As a backgauge's carriage runs back and forth, this part pulls the moving end of a cable chain along and steadies the bundle of leads that feeds it. Datum is the inner face of the 25 mm thick carriage plate, at its underside, with x inward and y forward from the cross shaft's axis, which lies 70 mm ahead of the plate's rear edge. The plate has M6 threads at x = -10, y = 5 and 55. The chain's end is 54 mm wide, centred on x = -72, its top 12 mm below the underside, with M4 threads at x = -95 and -49, y = 55 and 66. A cable clamp hangs at x = 96, y = -5, from two M5 screws 32 mm apart. The press frame stands at x = -112. Runner blocks lie flush with the underside out to x = -86, so no screw head may stand above the part. Inward of the plate a column travels up and down past the part: its rack reaches back to y = 33, its stop passes 1.5 mm from the plate's inner face between y = 55 and 87, and the hood behind the rack reaches forward to y = -56 at its foot. A plate of the gearbox, at x = 123, hangs 5 mm below the underside. Forces are only the drag of chain and leads; 200 a year.

Chain and clamp lie on opposite sides of the carriage plate, so the part has to reach both ways from two screws in a narrow edge. It is a flat piece of 6061, milled from plate.

Its thickness is given: 12 mm just fills the space between the carriage's underside and the chain, so no spacer or bend is needed. For such light forces that is plenty.

Outward it narrows toward the chain's four screws and ends at x = -103, 9 mm short of the press frame. A slanting rear edge joins this end to the arm. Inward, a 20 mm wide arm runs 118 mm out to the clamp, with a 7 mm radius where it leaves the body.

The M6 heads are sunk from below. The M4 screws go down into the chain from above, sunk 8 mm, and the clamp's M5 threads are cut through the arm.

CAD program (CadQuery, mm):

```python
"""Chain driver. Under the left carriage plate: it draws the X chain, and its arm holds the leads between hood and rack"""

import cadquery as cq

METRIC = {4: (4.5, 8), 6: (6.6, 11)}  # clear, counterbore
HEAD_SINK = 0.5
RAIL_SEAT = 3
X_GUIDE_HEIGHT = 45
PLATE_X = 947
SHAFT_Y = 520  # the cross shaft
PAD_T = 22
CARRIAGE_T = 25
PAD_X = PLATE_X + RAIL_SEAT - X_GUIDE_HEIGHT
CARRIAGE_X = PAD_X - PAD_T - CARRIAGE_T  # inner face
X_CHAIN_X = -930
X_CHAIN_END = 570
X_CHAIN_W = 54
X_CHAIN_SCREWS = [(x, y) for x in (-23, 23) for y in (5, 16)]  # from either end
DRIVER_T, DRIVER_SINK, DRIVER_ARM, DRIVER_SCREW_X, DRIVER_SCREWS = 12, 8, (-762, 515), 10, (5, 55)
HOLDER_PITCH = 32

DRIVER_HOLES = [(-DRIVER_SCREW_X, y) for y in DRIVER_SCREWS]
DRIVER_CHAIN_SCREWS = [(X_CHAIN_X + CARRIAGE_X + x, X_CHAIN_END - SHAFT_Y + y) for x, y in X_CHAIN_SCREWS]
DRIVER_HOLDER_SCREWS = [(DRIVER_ARM[0] + CARRIAGE_X + s * HOLDER_PITCH / 2, DRIVER_ARM[1] - SHAFT_Y) for s in (-1, 1)]

outer, rear, front = X_CHAIN_X + CARRIAGE_X - X_CHAIN_W / 2 - 4, DRIVER_CHAIN_SCREWS[0][1] - 8, DRIVER_CHAIN_SCREWS[-1][1] + 8
tip, arm = DRIVER_HOLDER_SCREWS[1][0] + 6, DRIVER_HOLDER_SCREWS[1][1]
inner_corner = cq.Vector(0, arm + 10, -DRIVER_T / 2)

driver = (
    cq.Workplane("XY")
    .polyline([(outer, front), (outer, rear), (-2 * DRIVER_SCREW_X, arm - 10), (tip, arm - 10),
               (tip, arm + 10), (0, arm + 10), (0, front)])
    .close()
    .extrude(-DRIVER_T)
)
driver = driver.edges("|Z").filter(lambda e: (e.Center() - inner_corner).Length > 1).fillet(3)
driver = driver.edges("|Z").edges(cq.selectors.NearestToPointSelector(inner_corner.toTuple())).fillet(7)

# carriage screws, from below
underside = cq.Workplane(cq.Plane(origin=(0, 0, -DRIVER_T), xDir=(1, 0, 0), normal=(0, 0, -1)))
clear, counterbore = METRIC[6]
driver = (
    driver.copyWorkplane(underside)
    .pushPoints([(x, -y) for x, y in DRIVER_HOLES])
    .cboreHole(clear, counterbore, 6 + HEAD_SINK)
)

# chain screws and the holder's tapped holes, from above
clear, counterbore = METRIC[4]
driver = (
    driver.copyWorkplane(cq.Workplane("XY"))
    .pushPoints(DRIVER_CHAIN_SCREWS)
    .cboreHole(clear, counterbore, DRIVER_SINK)
    .pushPoints(DRIVER_HOLDER_SCREWS)
    .hole(5)
)

result = driver
```
